The knee of our walking robot turns on an axle that you'll design. Positions are from the leg's middle plane, outward positive. Two ball bearings, 20 × 32 × 7, sit in the thigh plates from −36 to −29 and from 35 to 42. Their inner rings are 23.8 mm outside. Between them the shin and its spacers, bored 20.04 or a little more, fill the whole gap; the axle has to clamp them and both inner rings into one stack.

At the inner end a nut with an M18 × 1 thread from −38 to −44 bears on the bearing at −36. At the outer end the thigh plate's face is at 44, with a 29 mm hole that dust should be kept out of. Our pin spanner has 3 mm pins on a 31 mm circle. Chain and weight together load the shin with up to 2.7 kN at 8.5 mm. Weight matters. 100 a year.

The load lies between bearings whose middles are 71 mm apart, 41 mm from one and 30 from the other. The moment is 2,700 × 41 × 30 / 71 = 47 N m. On a 20 mm axle bored 14 that is 79 MPa at peak, which 7075 bears, so steel isn't needed. The bore takes out about half of the metal and costs only a quarter of the bending strength.

The axle is turned in one piece. The journal is 19.99 mm and runs on through both bearings, so it slides in from outside. At 42 a shoulder of 23.5 mm presses on the inner ring alone and passes freely through the plate's 29 mm hole. Beyond it a 40 mm cap, 2 mm thick, covers that hole with 0.5 mm to spare.

Two 3.4 mm holes in the cap take the pin spanner, which holds the axle while the nut is tightened. Right through the cap, they would reach 0.7 mm inside the edge of the 29 mm hole and let dust in there. So they are flat-bottomed and 1.5 mm deep from outside, which leaves a floor of 0.5 mm. The thread is smaller than the journal, so it can't scrape the bearings on its way in.

The part in CadQuery (millimetres):

```python
"""Knee axle."""

import cadquery as cq

CLEAR = {2: 2.2, 2.5: 2.9, 3: 3.4, 4: 4.5, 5: 5.5, 6: 6.6}
LEAD = 0.4
B6804 = (20, 32, 7, 23.8)
KNEE_BEARINGS = (-36, 35)
KNEE_CAP_D = 40
KNEE_BORE = 14

KNEE_NUT_T = 8
KNEE_STEP = 2.5
SPANNER_PINS = [(31 / 2, 0), (-31 / 2, 0)]  # in nut and axle

inner, outer = KNEE_BEARINGS[0], KNEE_BEARINGS[1] + B6804[2]
end = inner - KNEE_NUT_T
cap = outer + KNEE_STEP
bore_r = KNEE_BORE / 2
journal_r = (B6804[0] - 0.01) / 2
cap_r = KNEE_CAP_D / 2

# M18 x 1 at the inner end; the journal runs on through both bearings
axle = (
    cq.Workplane("XZ")
    .polyline([
        (bore_r, end),
        (18 / 2 - 0.6, end),
        (18 / 2, end + 0.6),
        (18 / 2, inner - LEAD),
        (journal_r - LEAD, inner - LEAD),
        (journal_r, inner),
        (journal_r, outer),
        (23.5 / 2, outer),
        (23.5 / 2, cap),
        (cap_r, cap),
        (cap_r, cap + 2 - 1),
        (cap_r - 1, cap + 2),
        (26 / 2, cap + 2),
        (22 / 2, cap + 0.5),
        (bore_r + 1, cap + 0.5),
        (bore_r, cap + 0.5 - 1),
    ])
    .close()
    .revolve(360, (0, 0), (0, 1))
)

# flat-bottomed; the floor keeps dust out
pins = (
    cq.Workplane("XY", origin=(0, 0, cap + 0.5))
    .pushPoints(SPANNER_PINS)
    .circle(CLEAR[3] / 2)
    .extrude(1.5)
)

result = axle.cut(pins)
```
